This housing holds a robot wheel's steering gear at the end of a leg. The origin is the wheel's centre, z runs up the steering axis, x outward. A 33.1 mm worm wheel turns about z at height 102; its worm passes 21.55 mm away on the -y side, in two 8 × 16 × 5 bearings 52 mm apart over their housing faces. Behind the worm come a 30 mm square plate and a motor, 22 mm thick and 53 mm long, pointing inboard. The spindle's upper bearing, 10 × 26 × 8, ends at z = 138; a base closes the housing at z = 77, with a 34 mm spigot in the gear's room and M3 screws at (15.5, ±14.5) and (-17.5, ±14.5). A 30 mm square cover shuts the worm's other end, an angle sensor's cap stands on top with M2.5 screws at x = ±17, and a cable clip sits on the +y side at (-41, 10, 105). The leg's beam, 30 mm wide, rests on a face sloping 17°, with M5 screws at (-74.2, 0, 106.3) and (-59.8, 0, 101.9) and two 4 mm dowels at (-67.0, ±6, 104.1). It brings 14 N m and a 530 N pull. A damper fork, 14.4 mm inside, pushes back with 530 N on a 6 mm pin at (-37, 131). Four a year.

Gear, worm, beam and damper all refer to one another, so I put their seats in one block of 6061 and mill it. Four a year rule out a casting.

A worm parallel to the leg would put the motor's inner side at 21.55 - 11 = 10.6 mm from the middle, inside the beam's 15 mm half-width. I skew the worm barrel by 25°, which carries the motor outward past the beam. The price is two set-ups on an angle plate, one for each end of the barrel.

The gear's room is 34 mm across, 0.45 mm clear of the teeth, and opens downward so that the assembled spindle goes in from below. The worm bore runs straight through at 16 mm.

The arm is 20 mm wide and 9 mm thick at its thinnest, where the beam ends: 14,000 / 270 = 52 MPa in bending and 3 MPa in tension. The outer M5 hole weakens it more: 15 mm of width is left there at 9.9 mm of thickness, so 14,000 / 245 = 57 MPa in bending and 4 MPa in tension. The two dowel holes leave only 12 mm, at 10.7 mm of thickness: even if the arm bore the whole moment there, 14,000 / 229 = 61 MPa in bending and 4 MPa in tension, 27% of the 240 MPa at which 6061-T6 yields. The damper's ear is 14 mm wide. A threaded hole opposite the worm lets grease in.

The model, in CadQuery:

```python
"""Steering head right."""

from math import cos, radians, sin
import cadquery as cq

LEAD = 0.3  # lead-in on seats, spigots and shaft ends
PITCH = {2: 0.4, 2.5: 0.45, 3: 0.5, 4: 0.7, 5: 0.8, 6: 1.0}
DOWEL_D = 4
N7 = 0.02  # off an aluminium seat that holds the outer ring of a joint's bearing; the worms' bearings slide in H7 bores
BEARINGS = {"688": (8, 16, 5), "6000": (10, 26, 8)}
P_CLIP_TAP = 7


def polar(r, angle):
    return r * cos(radians(angle)), r * sin(radians(angle))


def corners(x, y):
    return [(x, y), (-x, y), (-x, -y), (x, -y)]


def above(z):
    return cq.Plane((0, 0, z), (1, 0, 0), (0, 0, 1))


def below(z):
    """Looking up: x stays, y is turned round."""
    return cq.Plane((0, 0, z), (1, 0, 0), (0, 0, -1))


def flank(y, way):
    """A side face that looks along y (way 1) or against it (way -1); x stays, and its second axis is -way * z."""
    return cq.Plane((0, y, 0), (1, 0, 0), (0, way, 0))


def turned_over(spots):
    return [(x, -y) for x, y in spots]


WORM_CENTRES = 21.55  # steering
PLATE = 30
PLATE_R = 3
PLATE_SCREWS = corners(11.5, 11.5)
STEER_FACE = -27
STEER_END = 25
CAP_SCREWS = [(17, 0), (-17, 0)]
CAP_TAP = 6
BALL_AT, HEAD_TILT = (268.5, -83), 17  # the wheel's centre from the leg's lift axis, x along the beam (the thigh's frame); damper extended
LAP_X = (160, 190)
LAP_Z = -3
LAP_BOTTOM = -15
LAP_GAP = 0.3
LAP_SCREWS, LAP_DOWELS = [(166.5, 0), (181.5, 0)], [(174, -6), (174, 6)]
DAMPER_PIN_D = 6
HEAD_X, HEAD_HALF, HEAD_Z, HEAD_R = (-22, 20), 19, (77, 138), 3
ARM_HALF, ARM_ROOT_X = 10, -36
ARM_CLIP_AT = (-41, 105)
THIGH = cq.Plane((0, 0, 0), (cos(radians(HEAD_TILT)), 0, -sin(radians(HEAD_TILT))), (sin(radians(HEAD_TILT)), 0, cos(radians(HEAD_TILT))))
LAP = cq.Plane(THIGH.toWorldCoords((-BALL_AT[0], 0, LAP_Z - BALL_AT[1])), THIGH.xDir, THIGH.zDir)  # the arm's upper face, with the thigh's x and y
HEAD_PIN_AT, WEB_HALF, HEAD_PIN_R = (-37, 131), 7, 7
STEER_Z, STEER_SKEW = 102, 25
STEER_WORM_PLANE = cq.Plane((*polar(WORM_CENTRES, 90 - STEER_SKEW), STEER_Z), (*polar(1, 90 - STEER_SKEW), 0), (*polar(1, -STEER_SKEW), 0))
HEAD_ROOM_D, HEAD_ROOM_TOP, HEAD_LIP_D = 34, 126, 20
SPINDLE_D, SPINDLE_BEARING_D, SPINDLE_BEARING_W = BEARINGS["6000"]
SPINDLE_SEAT = SPINDLE_BEARING_D - N7
BASE_FRONT, BASE_REAR = [(15.5, 14.5), (15.5, -14.5)], [(-17.5, 14.5), (-17.5, -14.5)]
BASE_SCREWS = BASE_FRONT + BASE_REAR
GREASE_X, GREASE_DEPTH = 13, 12  # a screw shuts the grease hole, in the side away from the worm


def drill(part, plane, spots, d, depth, lead=0):
    """Cuts plain holes against the plane's normal, with a lead-in at each mouth if one is asked for."""
    part = part.cut(cq.Workplane(plane).pushPoints(spots).circle(d / 2).extrude(-depth))
    if lead:
        for spot in spots:
            part = part.cut(cq.Workplane(obj=cq.Solid.makeCone(d / 2 + lead, d / 2 - lead, 2 * lead, plane.toWorldCoords(spot), plane.zDir * -1)))
    return part


def tap(part, plane, spots, d, depth):
    """Cuts blind threads, drawn at their major diameter, and the core holes under them."""
    part = drill(part, plane, spots, d, depth)
    return drill(part, plane, spots, round(d - PITCH[d], 2), depth + 2 * PITCH[d])


def near(*points):
    """For each point, the edge whose middle lies nearest."""
    first, *others = [cq.selectors.NearestToPointSelector(point) for point in points]
    for other in others:
        first = first + other
    return first


def on_lap(x, z=LAP_Z):
    """A place in the thigh's side view, as the head's x and z."""
    spot = LAP.toWorldCoords((x, 0, z - LAP_Z))
    return spot.x, spot.z


def on_worm(across, along):
    spot = STEER_WORM_PLANE.toWorldCoords((across, 0, along))
    return spot.x, spot.y


def to_x(along, x):
    return (x - on_worm(0, along)[0]) / STEER_WORM_PLANE.xDir.x


def head_box(z, top):
    return (
        cq.Workplane("XY", origin=((HEAD_X[0] + HEAD_X[1]) / 2, 0, z))
        .rect(HEAD_X[1] - HEAD_X[0], 2 * HEAD_HALF)
        .extrude(top - z)
        .edges("|Z")
        .fillet(HEAD_R)
    )


def head_with_tongue(end, half, z, top):
    tongue = cq.Workplane("XY", origin=(end / 2, 0, z)).rect(-end, 2 * half).extrude(top - z)
    middle = (z + top) / 2
    return (
        head_box(z, top)
        .union(tongue)
        .edges(near((HEAD_X[0], half, middle), (HEAD_X[0], -half, middle)))
        .fillet(5.2)
    )


def make_steering_head_left():
    """An upright box round the spindle, a skewed barrel for the worm, an arm to the leg's beam and an ear for the damper."""
    worm, low, high = STEER_WORM_PLANE, STEER_Z - PLATE / 2, STEER_Z + PLATE / 2
    ear_end, notch, tip = HEAD_PIN_AT[0] - HEAD_PIN_R, on_lap(LAP_X[1] + 2), LAP_X[0] + LAP_GAP

    root = head_with_tongue(ARM_ROOT_X, ARM_HALF, low, high)
    ear = head_with_tongue(ear_end, WEB_HALF, high, HEAD_Z[1]).faces(">Z").edges("<X").fillet(HEAD_PIN_R)
    arm = (
        cq.Workplane("XZ")
        .polyline([(ARM_ROOT_X, low), (ARM_ROOT_X, high), (ear_end, high), notch, on_lap(tip), on_lap(tip, LAP_BOTTOM)])
        .close()
        .extrude(ARM_HALF, both=True)
        .edges(near((notch[0], 0, notch[1])))
        .fillet(5.2)
    )
    barrel = (
        cq.Workplane("XY", origin=(0, 0, low))
        .polyline([
            on_worm(to_x(STEER_END, HEAD_X[1]), STEER_END),
            on_worm(PLATE / 2, STEER_END),
            on_worm(PLATE / 2, STEER_FACE),
            on_worm(to_x(STEER_FACE, HEAD_X[0]), STEER_FACE),
            (HEAD_X[0], HEAD_HALF - 2 * HEAD_R),
        ])
        .close()
        .extrude(PLATE)
        .faces(cq.selectors.DirectionMinMaxSelector(worm.xDir, True))
        .edges("#Z")
        .fillet(PLATE_R)
    )
    head = root.union(ear).union(arm).union(head_box(HEAD_Z[0], low)).union(barrel)

    # the spindle's room, bearing seat and lip
    head = drill(head, below(HEAD_Z[0]), [(0, 0)], HEAD_ROOM_D, HEAD_ROOM_TOP - HEAD_Z[0], LEAD)
    head = drill(head, above(HEAD_Z[1]), [(0, 0)], SPINDLE_SEAT, SPINDLE_BEARING_W, LEAD)
    head = drill(head, above(HEAD_Z[1]), [(0, 0)], HEAD_LIP_D, HEAD_Z[1] - HEAD_ROOM_TOP)

    # the worm's bore, and the threads for the motor plate and for the cover
    motor = cq.Plane(worm.toWorldCoords((0, 0, STEER_FACE)), worm.xDir, worm.zDir * -1)
    cover = cq.Plane(worm.toWorldCoords((0, 0, STEER_END)), worm.xDir, worm.zDir)
    head = drill(head, motor, [(0, 0)], BEARINGS["688"][1], STEER_END - STEER_FACE, LEAD)
    head = tap(head, motor, PLATE_SCREWS, 2.5, 7)
    head = tap(head, cover, PLATE_SCREWS, 2.5, 7)

    head = drill(head, flank(-WEB_HALF, -1), [HEAD_PIN_AT], DAMPER_PIN_D, 2 * WEB_HALF, LEAD)
    head = drill(head, LAP, LAP_SCREWS, 5, LAP_Z - LAP_BOTTOM)
    head = drill(head, LAP, LAP_DOWELS, DOWEL_D, LAP_Z - LAP_BOTTOM)
    head = drill(head, flank(-HEAD_HALF, -1), [(GREASE_X, STEER_Z)], 4, GREASE_DEPTH)
    head = tap(head, below(HEAD_Z[0]), turned_over(BASE_SCREWS), 3, 8)
    head = tap(head, above(HEAD_Z[1]), CAP_SCREWS, 2.5, CAP_TAP)
    return tap(head, flank(-ARM_HALF, -1), [ARM_CLIP_AT], 3, P_CLIP_TAP)


result = make_steering_head_left().mirror("XZ")
```
